Close the right end of a roof robot's brush head and carry the roller's free bearing, under 100 N. The plate must come off on site to change the brush. From the roller axis, with the head level: the glass is 60 mm below; the head's hinge is 150 behind and 28 above, and tilts it 5 degrees down. The bearing housing has a 37.98 mm pilot, 4.5 long, and a 6 mm flange with four M6 × 12 screws on a 65 mm circle at 45 degrees. M5 threads for fixing lie 94.5 behind, at 18 and 38 above, and 58.5 ahead, 43.5 above. A 12 mm spray pipe passes through 73 ahead, 12 below. A rubber skid hangs inside on M5 screws, 54 ahead and 17 below, and 44 ahead and 6 below; its lowest point is 39 below, 37 ahead. The hood skin runs from 66 ahead to 106 behind, with its crown 80 above. Spray, sun; 200 a year.

Three screws and a straight pull must free this plate, so everything on it leaves in one direction. The spray pipe's hole is 12.8 mm and slides over the pipe. The 38.2 mm bearing hole leaves the housing's pilot a little play.

The plate is laser-cut from 6 mm 5052 aluminium. That thickness gives the housing's M6 screws 6 mm of thread and is deeper than the 4.5 mm pilot. The skid's M5 threads are tapped in it too. The three fixing holes are countersunk, so their screw heads lie flush.

The outline stands 2.5 mm outside the hood skin and covers its cut edge. Below, the edge rises toward the front, from 38 mm under the axis at the rear to 32 mm at the skid. With the head tilted down, the plate stays 12 mm above the glass, and the skid 5 mm, so rubber lands first.

The part in FreeCAD (millimetres):

```python
"""Right end plate. x points rearward, y up from the glass; the roller axis stands at (-422, 60).
z = 0 is the inner face, and the metal lies on the -z side, which is outward."""

import FreeCAD as App
import Part
from FreeCAD import Vector
from math import cos, radians, sin, tan

SIDES = -1, 1
CLEAR = {3: 3.4, 4: 4.5, 5: 5.5, 6: 6.6}
SINK_D = {4: 9, 5: 11.2}  # ISO 10642 heads
PROFILE = 20
HOUSING_PCD = 65
PILOT_HOLE = 38.2
HINGE_Z = 88
END_T = 6
RIM = 2.5
HOOD_X, HOOD_TOP, HOOD_R, HOOD_SLOPE, HOOD_T, HOOD_BEND = (-488, -316), 140, 145, 33, 1.5, 3
CLEAT_SIZE, CLEAT_Z, CLEAT_BOLT = (12, 16, 22), 98, 5.5  # ties the hood's front lip to each end plate
HOOD_MID = sum(HOOD_X) / 2
BEAM_X = HOOD_X[1] - HOOD_T - PROFILE / 2
BEAM_SLOTS = [HINGE_Z + s * PROFILE / 2 for s in SIDES]
SKID_BOLTS = [(-476, 43), (-466, 54)]
ROLLER_X, ROLLER_D = -422, 120
ROLLER_Z = ROLLER_D / 2
COVER_Z = (22, 80)
COVER_NOSE = [(-484, COVER_Z[1]), (-509, 63), (-509, 38), (-455, 28)]
SPRAY = (-495, 48)
SPRAY_D = 12
CLAMP_PLAY = 0.4


def polar(radius, angle, centre=(0, 0)):
    return (centre[0] + radius * cos(radians(angle)), centre[1] + radius * sin(radians(angle)))


def bolt_circle(pcd, start, centre=(0, 0)):
    return [polar(pcd / 2, start + 90 * k, centre) for k in range(4)]


def holes(places, d):
    return [Part.makeCylinder(d / 2, 4 * END_T, Vector(x, y, -2 * END_T)) for x, y in places]


def outline(*points):
    """A polygon of (x, y) or (x, y, corner radius)."""
    corners = [Vector(p[0], p[1], 0) for p in points]
    bends = []  # the points each corner runs through
    for i, p in enumerate(points):
        corner = corners[i]
        if len(p) < 3:
            bends.append([corner])
            continue
        back = (corners[i - 1] - corner).normalize()
        ahead = (corners[(i + 1) % len(corners)] - corner).normalize()
        half = back.getAngle(ahead) / 2
        reach = p[2] / tan(half)
        middle = corner + (back + ahead).normalize() * (p[2] / sin(half) - p[2])
        bends.append([corner + back * reach, middle, corner + ahead * reach])
    edges = []
    for i, bend in enumerate(bends):
        edges.append(Part.LineSegment(bends[i - 1][-1], bend[0]).toShape())
        if len(bend) > 1:
            edges.append(Part.Arc(*bend).toShape())
    return Part.Wire(edges)


CLEAT_X = HOOD_X[0] + HOOD_T + CLEAT_SIZE[0] / 2
END_BOLTS = [*[(BEAM_X, z) for z in BEAM_SLOTS], (CLEAT_X, CLEAT_Z + CLEAT_BOLT)]


def hood_line(proud, t=0.0):
    """Rear shoulder, crown and front shoulder of the arch, that much outside the hood; the radii are those of a face t further in."""
    apex = HOOD_TOP - HOOD_R + (HOOD_R + proud) / cos(radians(HOOD_SLOPE))
    half = HOOD_X[1] - HOOD_MID + proud
    shoulder = (apex - half * tan(radians(HOOD_SLOPE)), HOOD_BEND + HOOD_T + proud - t)
    return [(HOOD_MID + half, *shoulder), (HOOD_MID, apex, HOOD_R + proud - t), (HOOD_MID - half, *shoulder)]


def end_plate_blank():
    """Outline and cut holes of both end plates."""
    front = HOOD_X[0] - RIM
    (x0, z0), (x1, z1) = COVER_NOSE[:2]
    rim = outline(
        (HOOD_X[1] + RIM, COVER_Z[0], 8),
        *hood_line(RIM),
        (front, z0 + (z1 - z0) * (front - x0) / (x1 - x0)),
        *[(*p, 8) for p in COVER_NOSE[1:]],
    )
    pilot = Part.Wire(Part.makeCircle(PILOT_HOLE / 2, Vector(ROLLER_X, ROLLER_Z, 0)))
    spray = Part.Wire(Part.makeCircle(SPRAY_D / 2 + CLAMP_PLAY, Vector(*SPRAY, 0)))
    return Part.makeFace([rim, pilot, spray], "Part::FaceMakerBullseye")


outward = -1

plate = end_plate_blank().extrude(Vector(0, 0, outward * END_T))
cuts = holes(bolt_circle(HOUSING_PCD, 45, (ROLLER_X, ROLLER_Z)), 6)
cuts += holes(SKID_BOLTS, 5)
cuts += holes(END_BOLTS, CLEAR[5])
# 90 degree countersinks, open to the outer face
sink_r = SINK_D[5] / 2
cuts += [Part.makeCone(sink_r, 0, sink_r, Vector(*at, outward * END_T)) for at in END_BOLTS]

result = plate.cut(cuts)
Part.show(result)
```
